A surgical saw holds its blade between the flat end of a hollow shaft and a cap, which is your part. That flat end is the datum.

The shaft's bore is 7 mm across and 8.5 mm deep, and must be sealed against wash water. Below it, a 4 mm pull rod comes up through a smaller hole; it ends in a shoulder and 5 mm of M3 x 0.5 thread. Eight 2.5 mm pins stand 2.2 mm out of the flat end, on a 19 mm circle. Nothing keeps the cap from turning, so it must close at any angle.

Blades are 0.89 to 1.47 mm thick, with hubs about 24 mm wide. The rod lifts the cap 4 mm clear of the flat end, and pulls it down with up to 87 N on a blade and 110 N when open. Expect bone chips, blood and 137 °C steam. Make 1,500 a year.

Since the cap may sit at any angle over the eight pins, its underside has a ring groove instead of holes. The groove is 3 mm wide and 2 mm deep, centred on the 19 mm circle. Lands inside and outside it press on the blade. The disc is 25 mm across, to cover the hub, and 5.5 mm thick.

The stem is 6.96 mm across, for 0.04 mm of play in the bore. It is 9 mm long, so with no blade it bottoms in the 8.5 mm bore and leaves a 0.5 mm gap. Near its end, a 5.4 mm groove takes a 5.5 x 1 mm O-ring, squeezed to 0.8 mm. At 4 mm of lift the ring is still inside the bore.

The stem is tapped M3 x 0.5, 6 mm deep, for the pull rod. Sliding and blade wear ask for 420 stainless, turned, hardened to 44 HRC, and ground on the stem.

The part in CadQuery (millimetres):

```python
"""Clamp cap. z = 0 is the underside of its disc, not the shaft's flat end; the stem points down."""

import cadquery as cq

EDGE = 0.3
HEAD_D = 25
CLAMP_T = 5.5
DRIVE_PCD = 19
PIN_ROOM = (3, 2)
STEM_BORE = 7
STEM_L = 9
ROD_THREAD = 3
ROD_TAPPED = 6
STEM_D = STEM_BORE - 0.04
CLAMP_OUT = [(STEM_D - 0.6, -STEM_L), (STEM_D, EDGE - STEM_L), (STEM_D, 0), (HEAD_D - 0.8, 0), (HEAD_D, 0.4), (HEAD_D, CLAMP_T - 0.8), (HEAD_D - 1.6, CLAMP_T)]
CLAMP_IN = [(ROD_THREAD, -STEM_L), (ROD_THREAD, ROD_TAPPED - STEM_L), (2.5, ROD_TAPPED - STEM_L), (2.5, ROD_TAPPED + 2 - STEM_L)]
STEM_GROOVE = (5.4, -7.7, -6.3)


def turned(outline):
    """The outline, given as (diameter, z), revolved about z."""
    points = [(0, outline[0][1]), *[(d / 2, z) for d, z in outline], (0, outline[-1][1])]
    return cq.Workplane("XZ").polyline(points).close().revolve(360, (0, 0, 0), (0, 1, 0))


root, start, end = STEM_GROOVE
groove = cq.Workplane("XY", origin=(0, 0, start)).circle(STEM_D).circle(root / 2).extrude(end - start)
blank = turned(CLAMP_OUT).cut(turned(CLAMP_IN)).cut(groove)

# the pins enter it at any angle
pin_groove = (
    cq.Workplane("XY")
    .circle((DRIVE_PCD + PIN_ROOM[0]) / 2)
    .circle((DRIVE_PCD - PIN_ROOM[0]) / 2)
    .extrude(PIN_ROOM[1])
)

result = blank.cut(pin_groove)
```
